Inside each track frame of our dredging crawler, something must hold the rod that tensions the track. Please design it; we need 60 a year.

The frame is a channel of 4 mm stainless 304, open below, 104 wide inside, with an inner bend radius of 5 at its outer top corner. The M20 rod runs along its middle, 64 under the roof. A nut bears on each side of your part, 60 across and 16 thick. The track pushes the rod back with up to 8 kN.

Measure from your part's rear face. The nuts are turned through a window in the outer wall, from 22 behind that face to 66 ahead. A roller of 96 diameter turns below, its centre 25 behind the face and 84 under the rod. Silt and water get everywhere.

The part has to carry 8 kN from the rod to two thin walls, so I make it a plain plate across the channel, laser-cut from 304 and welded to the walls.

It is 104 wide and 94 high. The lower edge lies 30 under the rod's axis, so the 60 mm nut still has its full face, and the roller keeps clear below. Both upper corners are rounded to 5.5, which passes the channel's bend of 5. The rod's hole is 21.

Thickness follows from bending between the walls. With the load spread over the nut, 8,000 × (26 − 7.5) gives 148 N·m. At the hole 73 mm of height is left, and at 12 thick that is 1,752 mm³, so 84 MPa. This leaves room for a shock when the idler hits its stop, and both nuts stay inside the window.

The part in CadQuery (millimetres):

```python
"""Tensioner bulkhead. A nut on each side of it sets the track's tension.

x points forward from its rear face; z is the height above the floor that the track stands on, with the rod's axis at 172.
"""

import cadquery as cq

BEAM_Z1 = 240
BEAM_W = 112
BEAM_T = 4
BEAM_IN = BEAM_W - 2 * BEAM_T
TENSION_Z = 172
BULKHEAD_T = 12
BULKHEAD_Z0 = 142
CLEAR = {3: 3.4, 4: 4.5, 5: 5.5, 6: 6.6, 8: 9, 10: 11, 12: 13.5, 16: 16.5, 20: 21}
BEND_R = {3: 4, 4: 5, 5: 6.5, 8: 12, 10: 15}  # inside radius by thickness

z0 = BULKHEAD_Z0
t = BULKHEAD_T
hole = CLEAR[20]

web = (
    cq.Workplane("YZ", origin=(0, 0, z0))
    .box(BEAM_IN, BEAM_Z1 - BEAM_T - z0, t, centered=(True, False, False))
    .edges("|X and >Z")
    .fillet(BEND_R[BEAM_T] + 0.5)
    .cut(cq.Workplane("YZ", origin=(0, 0, TENSION_Z)).circle(hole / 2).extrude(t))
)

result = web
```
